- The turning half of a pool cleaner's hose swivel: it leads water from the hose into a fixed pipe.
- Datum: the spigot's inner end, along the swivel's axis.
- 0 to 4.7 mm: a fixed 30 mm bore, to be sealed against.
- 5.3 to 7.3 mm: a recess 39 mm across.
- 7.3 to 14.3 mm: a ball bearing of 30 mm bore, held from outside by a fixed cup with a 31.8 mm hole, which ends at 16.2 mm.
- The hose leaves at 27.5° to the swivel's axis. It has a 31.75 mm bore.
- A hand nut, passed on from the inner end, pulls the hose home. Its lip is 2 mm thick with a 31.8 mm hole, and its bore beyond is 36.8 mm, with a coarse thread for the hose's ribs that is 35 mm across its crests.
- 40 l/min at 1 bar; chlorinated water and sun.

Pressure on the 30 mm seal pushes the spigot outward with 71 N, and that must reach the bearing. I put a circlip in a groove on the inner side of the bearing's ring. The groove's wall sees 71 N on 46 mm², about 1.5 MPa, which moulded PVC carries. On the outer side a 31 mm shoulder meets the ring.

Nearer the end a second groove holds a split PTFE ring, which seals in the fixed bore with little drag.

Past the bend a bead 34.8 mm across catches the nut's lip and overlaps its hole by 1.5 mm all round. The nut's thread has to pass over the bead first, and at 35 mm across its crests it clears by 0.1 mm a side. A 36.2 mm bead would fit inside the nut's bore, but foul the thread by 0.6 mm a side. The tube behind it is 31 mm, so the nut can slide on round the bend. Beyond the bead the hose seat is 32.1 mm, slightly over the hose's bore, with two 33 mm barbs. An O-ring between bead and hose end seals it. Its cord is 1.5 mm, which makes it 35.1 mm across on the seat; a 2 mm cord would make it 36.1 mm and hang 0.65 mm over the bead's edge. The bead ends 1.3 mm short of the hose, so the cord is squeezed by 0.2 mm, or 13%.

The mould splits along the length. Two cores meet in the bend and draw out of opposite ends.

The model, in CadQuery:

```python
"""Inlet spigot. The origin is the bend's corner and z runs along the hose; places along the swivel's axis, such as RACE_Z, count from 14 mm before the inner end."""

import math
import cadquery as cq

BEND = 27.5
BEND_R = 30
SECOND_BEND = 37
RACE_Z = 21.3
RACE_BORE_R = 15
RACE_W = 7
RACE_CLIP_D, RACE_CLIP_T = 28.6, 1.5  # DIN 471 size 30
SEAL_Z, SEAL_W, SEAL_T, SPIGOT_FROM = 15.3, 2, 1.2, 14  # a split PTFE ring on the spigot's end
SPIGOT_R = 15.5
SPIGOT_END = 82
NUT_FROM = 45
NUT_LIP, BEAD_TO, BEAD_OUT_R = 2, 49.2, 17.4  # the nut's lip is captive behind the spigot's bead, which the nut's thread, 35 mm across its crests, passes over
HOSE_FROM = 50.5  # 1.3 mm past the bead, to squeeze an O-ring of 1.5 mm cord
HOSE_BORE_R = 31.75 / 2

lean, rise = math.cos(math.radians(BEND)), math.sin(math.radians(BEND))
leg = SECOND_BEND - SPIGOT_FROM  # from the bend's corner to the mouth
SPIGOT_MOUTH = cq.Plane(origin=(0, leg * rise, -leg * lean), xDir=(1, 0, 0), normal=(0, rise, -lean))


def turned(points, plane):
    """A section (radius, height), revolved about the plane's normal."""
    section = cq.Plane(origin=plane.origin, xDir=plane.xDir, normal=plane.yDir * -1)
    return cq.Workplane(section).polyline(points).close().revolve(360, (0, 0, 0), (0, 1, 0))


def groove(z, d, width, r):
    """The corners of a groove in a shaft's section."""
    return [(r, z), (d / 2, z), (d / 2, z + width), (r, z + width)]


def spigot_cores():
    """A bend's bore as two cores that draw opposite ways: the long leg's, which leaves along z, and an oval one through the slanted mouth."""
    r = 12.2
    long = turned([(0, -30), (11, -30), (11.9, 4), (13.3, SPIGOT_END + 1), (0, SPIGOT_END + 1)], cq.Plane.XY())

    # all that lies before the plane that halves the bend
    half = math.radians(BEND / 2)
    mitre = cq.Plane(origin=(0, 0, 0), xDir=(1, 0, 0), normal=(0, -math.sin(half), math.cos(half)))
    before = cq.Workplane(mitre).box(400, 400, 400, centered=(True, True, False))

    slanted = cq.Workplane(SPIGOT_MOUTH).workplane(offset=-leg - 8).circle(r).extrude(leg + 8 + 25).cut(before)
    near, far = -12, 40
    oval = (
        cq.Workplane("XY", origin=SPIGOT_MOUTH.origin.toTuple())
        .workplane(offset=near)
        .ellipse(r - 0.3 - near * 0.04, r * lean - 0.3 - near * 0.04)
        .workplane(offset=far - near)
        .ellipse(r - 0.3 - far * 0.04, r * lean - 0.3 - far * 0.04)
        .loft(ruled=True)
    )
    outside = cq.Workplane(SPIGOT_MOUTH).box(80, 80, 60, centered=(True, True, False))
    return long.intersect(before.union(slanted)), oval.intersect(slanted.union(outside))


shoulder, land, seat, bead = RACE_Z + RACE_W + 0.05, RACE_BORE_R - 0.2, HOSE_BORE_R + 0.175, NUT_FROM + NUT_LIP
journal = [
    (0, SPIGOT_FROM),
    (land - 0.4, SPIGOT_FROM),
    (land, SPIGOT_FROM + 0.4),
    *groove(SEAL_Z - 0.05, 2 * (RACE_BORE_R - SEAL_T) - 0.1, SEAL_W + 0.1, land),
    *groove(RACE_Z - RACE_CLIP_T - 0.1, RACE_CLIP_D, RACE_CLIP_T + 0.1, land)[:3],
    (RACE_BORE_R - 0.02, RACE_Z),
    (RACE_BORE_R - 0.02, shoulder),
    (0, shoulder),
]
barbs = [
    point
    for z in (HOSE_FROM + 5.5, SPIGOT_END - 7)
    for point in ((seat, z - 0.1), (seat + 0.45, z), (seat + 0.45, z + 1), (seat, z + 4))
]  # the first lies under the nut

start = SECOND_BEND - shoulder
reach = BEND_R * math.tan(math.radians(BEND / 2))
centre = (
    cq.Workplane("YZ")
    .moveTo(start * rise, -start * lean)
    .lineTo(reach * rise, -reach * lean)
    .tangentArcPoint((0, reach), relative=False)
    .lineTo(0, bead)
    .wire()
)

spigot = cq.Workplane(SPIGOT_MOUTH).workplane(offset=SPIGOT_FROM - shoulder).circle(SPIGOT_R).sweep(centre)
spigot = spigot.union(turned([(r, SPIGOT_FROM - z) for r, z in journal], SPIGOT_MOUTH))
spigot = spigot.union(
    turned(
        [
            (0, bead),
            (SPIGOT_R, bead),
            (BEAD_OUT_R, bead + 0.15),
            (BEAD_OUT_R, BEAD_TO - 0.06),
            (seat, BEAD_TO + 0.06),
            *barbs,
            (seat - 1, SPIGOT_END),
            (0, SPIGOT_END),
        ],
        cq.Plane.XY(),
    )
)
for core in spigot_cores():
    spigot = spigot.cut(core)

result = spigot
```
